- Four of these let a pallet vehicle be hoisted, empty, by M12 eye bolts to DIN 580.
- Each sits between two parallel frame tubes whose tops are level. From the bolt's axis, one tube's face is 19.6 mm away and the other's 43 mm.
- A 1.9 mm deck sheet lies flat across the tubes, with a 16 mm hole over the bolt.
- The empty vehicle weighs up to 600 kg. Two bolts may take it all, so 2.9 kN each, upward.
- The joint to the frame is permanent; the bolt is fitted only for lifting.
- Make 200 a year.

A flat block that bridges the two tubes puts the bolt's pull into both. It is 62.6 mm long to fill the gap, 44 mm wide, and laser cut from 12.7 mm S235.

The thickness gives the M12 thread a little more than one diameter of engagement, so no nut is needed underneath. It is also ample in bending: 2.9 kN between the tubes gives 40 N m, and the section left beside the hole sees about 46 MPa.

The top is set level with the tubes so that the deck sheet lies flat. The pad is welded to both tubes, and the thread is tapped afterwards, so weld heat can't distort it. It is powder coated with the frame.

CAD program (FreeCAD, mm):

```python
"""Lifting pad. Spans from a bearer to the side tube."""

import FreeCAD as App
import Part
from FreeCAD import Vector

HEAVY = 12.7
TUBE = 50.8
TUBE_LOW = 38.1
SIDE_Y = 772
ROCKER_Y = 665
CROSS_HALF = SIDE_Y - TUBE_LOW / 2
LIFT_Y = 710
LIFT_PAD_W = 44
LIFT_THREAD = 12

near, far = ROCKER_Y + TUBE / 2 - LIFT_Y, CROSS_HALF - LIFT_Y
pad = Part.makeBox(LIFT_PAD_W, far - near, HEAVY, Vector(-LIFT_PAD_W / 2, near, -HEAVY))
pad = pad.cut(Part.makeCylinder(LIFT_THREAD / 2, HEAVY, Vector(0, 0, -HEAVY)))

result = pad
Part.show(result)
```
